We need the pin on which the lever of a hand riveter turns. It goes in from one side. Datum: the outer face of the cheek on that side, measured along the pin.

- The frame's cheeks, 2 mm S355, lie at 0 to 2 and 25 to 27 mm.
- The lever's walls, hardened C45, lie at 2.4 to 4.2 and 22.8 to 24.6 mm.
- All four holes are 7.5 mm.
- Between the lever's walls another part passes 6 mm from the pin's axis.
- A stock E-clip, DIN 6799 size 6, holds the far end: 0.7 mm thick, for a 6 mm groove.

The lever swings 33 degrees at each squeeze. At worst it pushes across the pin with 5,000 N, half at each wall, and the cheeks push back. Dust and little oil. 100,000 a year.

A 7.3 mm shank turns freely in the 7.5 mm holes. Each side carries 2,500 N on 42 mm², 60 MPa in shear. Cheek and lever wall are 2.3 mm apart, centre to centre, so bending adds 2,500 × 2.3 / 38 = 150 MPa. Strength is easy; wear in dusty, nearly dry holes is not, so I choose 16MnCr5, case hardened and blackened.

The pin is cold headed from wire, which at this number beats turning a 13 mm head from bar. The head is a low dome, 3 mm high, with a 0.2 mm radius beneath.

The clip's groove is rolled in, from 27.45 to 28.2 mm under the head. That leaves 0.45 mm between cheek and clip, so paint can't jam the pin, and 1.8 mm of metal beyond the groove. The end, at 30 mm, has a 0.4 mm chamfer to find the four holes.

The part in OpenSCAD (millimetres):

```openscad
// Pivot pin.

$fn = 96;

BODY_W = 27;
PIVOT_D = 7.5;
PIN_PLAY = 0.2;
PIVOT_HEAD_D = 13;
PIVOT_HEAD_H = 3;
PIVOT_L = 30;
CLIP_GROOVE = 6;
CLIP_T = 0.7;
CLIP_X = BODY_W / 2 + 0.45;
CLIP_SEAT = [-BODY_W / 2 - CLIP_X - CLIP_T - 0.05, -BODY_W / 2 - CLIP_X];

// Half section of the pin with its groove; z = 0 under the head.
module pivot_profile() {
    r = (PIVOT_D - PIN_PLAY) / 2;
    end = -PIVOT_L;
    head_r = PIVOT_HEAD_D / 2;
    rise = PIVOT_HEAD_H - 0.7;
    dome_r = (head_r^2 + rise^2) / (2 * rise);
    dome_angle = asin(head_r / dome_r);
    dome_steps = 24;
    fillet_steps = 12;

    polygon(concat(
        [
            [0, end],
            [r - 0.4, end],
            [r, end + 0.4],
            [r, CLIP_SEAT[0]],
            [CLIP_GROOVE / 2, CLIP_SEAT[0]],
            [CLIP_GROOVE / 2, CLIP_SEAT[1]],
            [r, CLIP_SEAT[1]]
        ],
        // fillet under the head
        [for (i = [0:fillet_steps])
            let (a = 180 - 90 * i / fillet_steps)
            [r + 0.2 + 0.2 * cos(a), -0.2 + 0.2 * sin(a)]],
        [
            [head_r, 0],
            [head_r, 0.7]
        ],
        // dome, from the rim to the axis
        [for (i = [dome_steps - 1:-1:0])
            let (a = dome_angle * i / dome_steps)
            [dome_r * sin(a), PIVOT_HEAD_H - dome_r * (1 - cos(a))]]
    ));
}

rotate_extrude() pivot_profile();
```
